A sprung pin locks a turning platform. The user pulls a knob to free it, and a quarter twist must hold it free. This piece guides the pin's rod at the knob's end.

Distances are from the platform's axis, in mm, with the pin locked:
- The pin is 20 thick up to a shoulder at 306; from there a 12 mm rod runs out to the knob at 403.
- A cross pin, 4 × 30, goes through the rod at 383.
- The spring, 16 outside, starts at the shoulder and is 59 long. It presses with 20 to 45 N.
- The pin is free after 18 of travel, and must stop at 24.
- A 6 mm steel bracket with a 36.6 hole has its outer face at 379.
- The opening in the platform's edge leaves a radius of 40.

Rain and dirt; gloved hands. 150 a year.

One turned piece guides the rod, seats the spring, stops the travel and holds the pin free. It is S235, because it is welded into the bracket.

A 36 mm tail goes through the bracket's hole, and a 58 mm head bears on its outer face. The tail ends at 330, where the pin's shoulder meets it after exactly 24 mm. Inside, a 17 mm bore takes the spring and ends in a step at 365. From there a 13 mm bore guides the rod with enough play for dirt.

A slot 5 mm wide and 20 mm deep crosses the head. Locked, the cross pin lies on its floor and can't turn. Pulled out fully, it clears the face by 4 mm; twisted, it rests there with the pin drawn 20 mm, 2 mm more than it needs. The outer edge has a 3 mm chamfer.

CAD program (build123d, mm):

```python
"""Lock bush."""

from build123d import *

DOWN = (Align.CENTER, Align.CENTER, Align.MAX)
CUT = Mode.SUBTRACT
LOCK_TRAVEL = 24
PIN_SHOULDER = 306
BUSH_FACE, BUSH_D, BUSH_HEAD, BUSH_TAIL_D, BUSH_BORE, BUSH_SLOT = 401, 58, 22, 36, 13, (5, 20)
BUSH_L = BUSH_FACE - PIN_SHOULDER - LOCK_TRAVEL
SPRING_L = 59
SPRING_BORE = 17


def outline(points, plane=Plane.XY):
    """A polygon; a third number rounds that corner."""
    with BuildSketch(plane) as sketch:
        Polygon(*[p[:2] for p in points], align=None)
        for p in points:
            if len(p) > 2:
                fillet(sketch.vertices().sort_by_distance(p[:2])[0], p[2])
    return sketch.sketch


def half_section(points):
    """Radius and height of a turned piece; a third number chamfers that corner."""
    corners = []
    for before, p, after in zip(points[-1:] + points, points, points[1:] + points):
        here = Vector(p[:2])
        corners += [here + (Vector(q[:2]) - here).normalized() * p[2] for q in (before, after)] if len(p) > 2 else [here]
    return outline([(c.X, c.Y) for c in corners], Plane.XZ)


bore, room, neck, tail = BUSH_BORE / 2, SPRING_BORE / 2, BUSH_FACE - BUSH_HEAD, BUSH_FACE - BUSH_L
with BuildPart() as bush:
    revolve(half_section([(room, tail), (BUSH_TAIL_D / 2, tail, 1), (BUSH_TAIL_D / 2, neck), (BUSH_D / 2, neck), (BUSH_D / 2, BUSH_FACE, 3), (bore, BUSH_FACE), (bore, PIN_SHOULDER + SPRING_L), (room, PIN_SHOULDER + SPRING_L)]), Axis.Z)
    with Locations((0, 0, BUSH_FACE)):
        Box(BUSH_D, *BUSH_SLOT, align=DOWN, mode=CUT)  # the cross pin lies in it; twisted, it rests on the face

result = bush.part
```
